- A cart's drawer slides into a sheet case with a bowed front. This piece fills the case's front above the drawer and stiffens the edge of the case's top.
- Datum: the cart's vertical axis, at the underside of the case's top.
- The top is 1.52 mm aluminium 5052. Its front edge is an arc of radius 268 mm that ends at x = ±215, where the side walls' front edges stand.
- The drawer's front follows the same arc; its upper edge lies 19.5 mm below the datum and must pass freely.
- Hands brush along it daily, and it is wiped with disinfectant.
- Yearly need: 300.

The opening is 19.5 mm high and follows an arc, so a rolled strip fills it. I make it 18 mm high, which leaves an even 1.5 mm gap over the drawer's front. The outside radius is 268 mm, flush with the top's edge and in line with the drawer.

The strip is 1.52 mm aluminium 5052-H32, the same as the top, so the two weld without one side burning through first. It ends at x = ±214.95, nominally 0.05 mm short of the side walls' front edges. Laser cutting and folding vary by more than that, so the ends are filed where needed until the strip drops in, and the weld closes any gap that is left.

Laser cutting gives a plain rectangle about 0.5 m long, and rolling gives the bow. There are no holes or folds. Laser cutting leaves the two lower edges sharp, and hands brush along them daily: they are rounded to 0.5 mm before the strip is welded in. Standing on edge under the top, the 18 mm strip turns a thin free edge into an angle section. It is welded and coated with the case.

The part in CadQuery (millimetres):

```python
"""Case band. z = 0 is its lower edge, 18 mm below the underside of the case's top; z points up."""

import math
import cadquery as cq

THIN = 1.52
CASE_W = 454
CASE_R = 268
CASE_STILE = 12
CASE_OPEN = CASE_W / 2 - CASE_STILE
BAND_HALF = math.degrees(math.asin((CASE_OPEN - 0.05) / CASE_R))
BAND_H = 18


def sin(degrees):
    return math.sin(math.radians(degrees))


def cos(degrees):
    return math.cos(math.radians(degrees))


def polar(r, degrees):
    return (r * cos(degrees), r * sin(degrees))


def rolled(r, t, middle, half):
    """The section of a rolled strip of outside radius r, half degrees to each side of the direction middle."""
    return (
        cq.Workplane("XY")
        .moveTo(*polar(r, middle - half))
        .threePointArc(polar(r, middle), polar(r, middle + half))
        .lineTo(*polar(r - t, middle + half))
        .threePointArc(polar(r - t, middle), polar(r - t, middle - half))
        .close()
    )


band = rolled(CASE_R, THIN, 270, BAND_HALF).extrude(BAND_H)
band = band.faces("<Z").edges("%CIRCLE").fillet(0.5)  # hands brush along the lower edges

result = band
```
